At 560 mm from a survey drone's centreline, one rib in each wing ties the wing's joiner tube to its swept spar; 240 a year. With y aft and z up, the section there runs from y −170 to 164 and is 40 mm deep over its skins, which are 0.9 mm thick. The joiner, 19.75 mm across, passes at y 36, z −12. The spar is 4 mm thick, crosses at y −101.6 and moves 0.255 mm aft for each mm outboard; on both its edges lies a strip 8 mm wide and 1 mm thick. A 3 mm nose spar passes at y −162.6. The leads for the wing's servo and light, 3 and 2 mm thick, pass side by side at y 66, z −14.5. At 4 g the rib takes 15 N of air load and passes about 65 N between spar and joiner.

Both loads are small at the bore: 65 N on it is about 1 MPa in 3 mm wood. The strips of wood above and below the lightening holes are the weak spot, as shown below. The rib's main work is to hold the skins' shape and to space spar and joiner. Laser-cut plywood does that and bonds to both.

It begins just behind the nose spar. A slot from the lower edge to half height lets it drop over the main spar from above. Because the spar crosses at a slant, the slot is 5.1 mm wide for 4 mm of wood. Shallow notches, 9.4 mm wide, 1.3 mm deep above and up to 2.2 mm below, where the skin slopes, let the strips run past under the skins without a break.

The joiner's bore is 20 mm. Below it only 2.7 mm of wood is left, so I keep the lightening holes clear: one ends 14 mm ahead of the bore and another, which also lets the leads through, starts 8 mm behind. Between spar and bore the 65 N must pass the strips of wood above and below the holes. With a single hole, 100 mm long, each strip would take half, with a lever of about 31 mm to its thinnest place, 5.7 mm deep: 32.5 x 31 / (3 x 5.7² / 6) is about 60 MPa before any help from the skins, and plywood breaks at roughly that. So a 10 mm post parts this hole into two of 45 mm, y −88 to −43 and −33 to 12. The front one is the taller and leaves strips 5.3 mm deep where they bend most, but the lever there is only about 12.5 mm: 32.5 x 12.5 / (3 x 5.3² / 6) is about 29 MPa, half of what the wood bears. The rib stops 20 mm short of the trailing edge, where the section gets too thin.

CAD program (CadQuery, mm):

```python
"""Joiner rib, drawn flat: X is the wing's y (aft), Y is its z (up), and Z runs through the rib's thickness. The same piece serves both wings."""

import math
import cadquery as cq

STATIONS = [(0, -268, 322, 20, -28, 81), (160, -260, 305, 18, -27, 74), (327, -232, 252, 13, -26, 60), (480, -194, 192, 7, -25, 47),
            (620, -152, 149, 1, -23, 35), (760, -110, 144, -5, -22, 29), (1000, -36, 194, -15, -27, 25), (1250, 41, 245, -25, -32, 22),
            (1380, 85, 272, -31, -35, 19), (1500, 147, 297, -37, -37, 15), (1600, 206, 303, -42, -41, 10)]
CAMBER, REFLEX = 0.015, 0.85  # of the chord; the mean line turns up again behind REFLEX
SKIN = 0.9
BOND = 0.15  # glue line
RIB, SPAR = 3, 4
RIM = 5  # wood left round a lightening hole
JOINER_Y = 36
JOINER_Z = -12
JOINER_D = 20
BOOM_X = 480
ROOT_W = 42.7  # width of the rotor boom's root; the spars start just outboard of it
BOOM_RIB_XS = (BOOM_X - ROOT_W / 2 - BOND - RIB, BOOM_X + ROOT_W / 2 + BOND)
JOINER_RIB_X = 560
WING_SPAR = ((BOOM_RIB_XS[1] + RIB + 0.6, -116), (1380, 107))  # middle line in plan
SPAR_CAP = (8, 1)  # carbon strip on both edges of that spar: 90 MPa at 4 g, 925 mm from the centreline
NOSE_SPAR = ((BOOM_RIB_XS[1] + RIB + 0.6, -180), (1370, 87))  # it backs the shells' seam and closes the torsion box
UP, DOWN = 1, -1


def steps(a, b, n):
    return [a + (b - a) * k / n for k in range(n + 1)]


def station(x):
    """Edges and thickness at x, on smooth curves through the stations."""
    x, rows = abs(x), STATIONS
    k = min(sum(r[0] <= x for r in rows) - 1, len(rows) - 2)

    def rate(i, j):
        near = [(rows[m + 1][j] - rows[m][j]) / (rows[m + 1][0] - rows[m][0]) for m in (i - 1, i) if m < len(rows) - 1]
        return sum(near) / len(near) if i else 0

    h = rows[k + 1][0] - rows[k][0]
    t = (x - rows[k][0]) / h
    return [(1 + 2 * t) * (1 - t) ** 2 * rows[k][j] + t * (1 - t) ** 2 * h * rate(k, j)
            + t * t * (3 - 2 * t) * rows[k + 1][j] + t * t * (t - 1) * h * rate(k + 1, j) for j in range(1, 6)]


def airfoil(s):
    """Half thickness of a NACA four-digit section of thickness 1, at s squared of the chord."""
    return 5 * (0.2969 * s - 0.126 * s ** 2 - 0.3516 * s ** 4 + 0.2843 * s ** 6 - 0.1036 * s ** 8)


def inner(x, s, side):
    """The point of a skin's inner face at s squared of the chord."""
    front, back, z_front, z_back, thick = station(x)
    chord, u = back - front - SKIN, s * s
    mean = z_front + (z_back - z_front) * u + 8.5 * CAMBER * chord * u * (1 - u) * (REFLEX - u)
    return cq.Vector(x, front + SKIN + chord * u, mean + side * (airfoil(s) * (thick - 2 * SKIN - BOND) + BOND / 2))


def normal(x, s, side):
    spanwise = inner(x + 0.5, s, side) - inner(x - 0.5, s, side)
    return spanwise.cross(inner(x, s + 1e-4, side) - inner(x, s - 1e-4, side)).normalized() * side


def chord_root(x, y):
    front, back = station(x)[:2]
    return math.sqrt(min(max((y - front - SKIN) / (back - front - SKIN), 1e-6), 1))


def height(x, y, side, depth=0.0):
    """z of the face that lies depth outside a skin's inner face."""
    s = chord_root(x, y)
    return inner(x, s, side).z + (depth / normal(x, s, side).z if depth else 0)


def room(points):
    """Lowest and highest z that stay a glue line inside the skins at all of these points."""
    return max(height(x, y, DOWN, -BOND) for x, y in points), min(height(x, y, UP, -BOND) for x, y in points)


def web(places, limits):
    """The outline between the skins: limits(u) gives its lower and upper edge at each place u."""
    edges = [limits(u) for u in places]
    low, high = ([(u, e[k]) for u, e in zip(places, edges)] for k in (0, 1))
    return (
        cq.Workplane("XY")
        .spline(low)
        .lineTo(*high[-1])
        .spline(high[-2::-1], includeCurrent=True)
        .close()
    )


def rib(x, thick, openings, y0, slots=(), holes=(), windows=(), rim=RIM):
    """slots: y and width of spars that cross from below. holes: y, z, diameter. windows: y, z, length, height."""
    def limits(y):
        return room([(x, y), (x + thick, y)])

    front, back = station(x + thick)[0], min(station(x)[1], station(x + thick)[1])
    y1 = back - 20
    places = [front + r * r for r in steps(math.sqrt(y0 - front), math.sqrt(y1 - front), 18)]
    part = web(places, limits).extrude(thick)

    # Round-ended openings, each as high as the web allows between its two ends.
    for a, b in openings:
        (a0, a1), (b0, b1) = limits(a), limits(b)
        d = min(round(min(a1 - a0, b1 - b0) - 2 * rim), b - a - 2)
        slope = math.degrees(math.atan2((b0 + b1 - a0 - a1) / 2, b - a))
        part = part.moveTo((a + b) / 2, (a0 + a1 + b0 + b1) / 4).slot2D(b - a, d, slope).cutBlind(thick)
    for y, width in slots:
        part = part.moveTo(y, sum(limits(y)) / 2 + 0.1 - 60 / 2).rect(width, 60).cutBlind(thick)
    for y, z, d in holes:
        part = part.moveTo(y, z).circle(d / 2).cutBlind(thick)
    for y, z, length, high in windows:
        part = part.moveTo(y, z).rect(length, high).cutBlind(thick)
    return part


def spar_room(a, b, width, u):
    """The room between the skins over this width, at u along the line from a to b in plan."""
    along = (cq.Vector(*b) - cq.Vector(*a)).normalized()
    return room([(a[0] + along.x * u - along.y * v, a[1] + along.y * u + along.x * v) for v in (-width / 2, width / 2)])


JOINER_HOLE = (JOINER_Y, JOINER_Z, JOINER_D)


def crossing(line, x, width=SPAR):
    """Where a swept spar crosses the rib at x, and the width of the slot for it."""
    (x0, y0), (x1, y1) = line
    slope = (y1 - y0) / (x1 - x0)
    return y0 + slope * (x + RIB / 2 - x0), width * math.hypot(1, slope) + RIB * slope + 0.2


x = JOINER_RIB_X
openings = [(-88, -43), (-33, 12), (54, 82)]  # the post between the first two halves the bending of the strips above and below them
holes = [JOINER_HOLE]

(nose, lap), (y, wide) = crossing(NOSE_SPAR, x, RIB), crossing(WING_SPAR, x, SPAR_CAP[0] + 0.2)
edges = spar_room(*WING_SPAR, SPAR_CAP[0], math.dist(WING_SPAR[0], (x + RIB / 2, y)))
notches = [(y, z, wide, 2 * (SPAR_CAP[1] + 2 * BOND)) for z in edges]

result = rib(x, RIB, openings, nose + lap / 2 - 0.05, [crossing(WING_SPAR, x)], holes, notches)
```
